For safety, the laminated core of a potted transformer must be earthed to a stud in its case. We need the conductor between them.

Datum: the stud's axis, at the inner face of the case's back.

- Stud: 1/4-20, 25.4 mm long, with a flange 7.9 mm across and 0.8 mm high at its foot. A washer 15.9 mm across and a nut clamp the conductor.
- Core: its flat end face stands 62.5 mm from the axis. The sheets' edges on it run from 59.25 to 185.75 mm above the back. 345 coated sheets end on this face, and each of them must be earthed.
- The conductor is fixed to the core first. The core then slides home parallel to the back, end face trailing, with the stud already in place.
- Room beside the stud: 23 mm toward the core's centreline, 15 mm away from it.
- It must not close a loop round the core's flux.
- Fault current: take 1 kA.
- Damp air at the stud, epoxy at the core.
- 2,000 a year.

The coating insulates every sheet from the next, so one contact point wouldn't earth the core. The strap therefore stands against the end face up to the top of the stack, and a single TIG seam along its edge joins all 345 sheets that end there. With a seam on one end only, no turn closes round the flux.

It is 1.5 mm stainless sheet, laser-cut and folded once with a 2 mm inside radius. Stainless has no zinc to spoil the weld and needs no paint in the damp.

The stud is in place before the core arrives, so a closed eye couldn't pass over it. Instead the foot ends in a hook whose 10 mm slot opens toward the core and slides round the stud. It clears the stud's flange by 1 mm a side, and the washer overlaps the slot by 3 mm a side. The strap runs beside the slot, 13 mm off the stud's axis, and so keeps its full 16 mm width.

From the stud to the top sheet, some 248 mm of 24 mm² has 0.73 x 0.248 / 24 = 7.5 mΩ, so 1 kA lifts the core by only 7.5 V.

The model, in build123d:

```python
"""Core strap."""

from functools import cache
from build123d import *

LENGTH = 394
DEPTH = 248
STAND_OFF = 57  # air space between wall and back
SHEET = 1.5
BEND_R = 3  # inside radius of the case's folds
MID_Z = STAND_OFF + DEPTH / 2
CENTRE_LEG = 76
WINDOW_L = 130
LEG = CENTRE_LEG / 2
CORE_L = WINDOW_L + 2 * LEG
PACKET = 1.1
PACKETS = 115
STACK = PACKET * PACKETS
SPACER_T = 16
CORE_X = LENGTH - SHEET - SPACER_T - CORE_L / 2
STUD_X = 108
STRAP_W, STRAP_T, STRAP_R, STRAP_END, STRAP_CORNER = 16, SHEET, 2, 13, 3
HOOK_W, HOOK_SLOT = 34, 10  # the strap runs beside the stud, and hooks round it as the core goes home
STRAP_OFFSET = (STRAP_W + HOOK_SLOT) / 2
HOOK_OFFSET = STRAP_OFFSET - (HOOK_W - STRAP_W) / 2
STUD_Z = STAND_OFF + SHEET
STRAP_RUN, STRAP_RISE = CORE_X - (CORE_L + STRAP_T) / 2 - STUD_X, MID_Z + STACK / 2 - STUD_Z


def folded(plane, points, thickness=SHEET, radius=BEND_R):
    """Section of folded sheet whose middle runs through the points."""
    with BuildSketch(plane) as section:
        with BuildLine():
            FilletPolyline(*points, radius=radius + thickness / 2)
        trace(line_width=thickness)
    return section.sketch


def strap_hook():
    with BuildSketch() as hook:
        with Locations((0, -HOOK_OFFSET)):
            RectangleRounded(2 * STRAP_END, HOOK_W, STRAP_CORNER)
        with Locations((STRAP_END, 0)):
            SlotCenterToCenter(2 * STRAP_END, HOOK_SLOT, mode=Mode.SUBTRACT)
        fillet(hook.vertices().sort_by_distance((STRAP_END, HOOK_SLOT / 2))[0], STRAP_CORNER)
    return hook.sketch


@cache
def make_core_strap():
    path = [(0, STRAP_T / 2), (STRAP_RUN, STRAP_T / 2), (STRAP_RUN, STRAP_RISE)]
    with BuildPart() as part:
        extrude(folded(Plane.XZ.offset(STRAP_OFFSET), path, STRAP_T, STRAP_R), STRAP_W / 2, both=True)
        extrude(strap_hook(), STRAP_T)
    return part.part


result = make_core_strap()
```
